- Carries one propeller and its gear on a small quadcopter.
- Datum: top face of the upper bush's flange; heights upwards.
- Two sintered bushes, bore 2.0 mm. The lower one's flange ends at -8.5 mm, and a DIN 6799 clip of size 1.5, 0.4 mm thick, bears under it.
- Gear: from 0.15 to 3.3 mm. Its bore is 1.94 mm up to 1.65 mm, then a hexagon 2.45 mm across flats.
- Propeller: its hexagonal socket, also 2.45 mm, runs from 4.3 to 8.7 mm and rests on the shaft's end. An M1.4 x 4 screw, seated at 9.9 mm, holds it down.
- End play: 0.15 mm at each bush.
- 2.2 mN m and 0.31 N of lift at 14,000 rpm.
- 120,000 a year.

Torque hardly matters here: in the tapped hexagon 2.2 mN m gives about 1 MPa. Bushes, hexagon and screw set the sizes.

The shaft is 18.65 mm long. A head 2.4 mm across flats and 7.05 mm long drives gear and propeller, and its underside is the shoulder that stops the gear. Below it runs a 1.97 mm journal, 0.03 mm under the bushes' bore and 0.03 mm over the gear's.

Turning from drawn hexagonal bar, 2.4 mm across flats, suits this number on a sliding-head lathe: the hexagon needs no cutting, and journal, groove and tapped hole are cut in one run. Heading would have to gather 11.5 mm of 1.97 mm wire into the head. That is 5.9 diameters, and two blows manage about 4.5. Stainless steel 304 needs no plating, which would upset the ground journal.

The clip's groove is 1.5 mm in diameter and 0.5 mm wide, with 0.9 mm of shaft left below it. The M1.4 thread is 3.6 mm deep in a 4.6 mm hole. The screw engages 2.8 mm of it and does not bottom. A 0.3 mm chamfer on the head leads the propeller on.

The model, in FreeCAD:

```python
"""Rotor shaft. The brief's datum, the top face of the upper bush's flange, lies at Z = 18.5."""

import math
import FreeCAD as App
import Part
from FreeCAD import Vector

SEAM = 18                                        # underside of the upper bush's flange
LEAD_IN = 0.3
SCREW_D = 1.4
TOWER_Z = 10.5
BUSH_FLANGE_T = 0.5
END_PLAY = 0.15                                  # at each bush
CLIP_T = 0.4
GROOVE_D = 1.5
GROOVE_W = 0.5
GROOVE_Z = TOWER_Z - BUSH_FLANGE_T - END_PLAY - CLIP_T
GROOVE_TOP = GROOVE_Z + GROOVE_W
GEAR_Z = SEAM + BUSH_FLANGE_T + END_PLAY
SHAFT_D, SHAFT_Z, SHAFT_TOP, SHAFT_CHAMFER = 1.97, GROOVE_Z - 0.9, 27.2, 0.2
HEX_AF = 2.4
HEX_Z = GEAR_Z + 1.5
HUB_SCREW_PITCH = 0.3
TAP_DEPTH = 3.6
DRILL_DEPTH = 4.6


def peg(d, root, tip):
    """A round along Z, d across."""
    return Part.makeCylinder(d / 2, abs(tip - root), Vector(0, 0, min(root, tip)))


def chamfer_end(shape, z, size):
    """Chamfer the edges that lie at height z."""
    return shape.makeChamfer(size, [e for e in shape.Edges if abs(e.CenterOfMass.z - z) < 0.01])


def hexagon(z0, z1):
    """The hexagon by which the gear drives the shaft, and the shaft the propeller."""
    r = HEX_AF / 2 / math.cos(math.pi / 6)
    points = [Vector(r * math.cos(i * math.pi / 3), r * math.sin(i * math.pi / 3), z0) for i in range(6)]
    return Part.Face(Part.makePolygon(points + points[:1])).extrude(Vector(0, 0, z1 - z0))


shaft = peg(HEX_AF / math.cos(math.pi / 6) + 0.01, HEX_Z, SHAFT_TOP)
shaft = chamfer_end(shaft, SHAFT_TOP, LEAD_IN)
shaft = shaft.common(hexagon(HEX_Z, SHAFT_TOP))
shaft = shaft.multiFuse([
    peg(SHAFT_D, HEX_Z, GROOVE_TOP),
    peg(GROOVE_D, GROOVE_TOP, GROOVE_Z),
    chamfer_end(peg(SHAFT_D, GROOVE_Z, SHAFT_Z), SHAFT_Z, SHAFT_CHAMFER),
]).removeSplitter()
shaft = shaft.cut(peg(SCREW_D, SHAFT_TOP, SHAFT_TOP - TAP_DEPTH))           # M1.4
shaft = shaft.cut(peg(SCREW_D - HUB_SCREW_PITCH, SHAFT_TOP, SHAFT_TOP - DRILL_DEPTH))

result = shaft
Part.show(result)
```
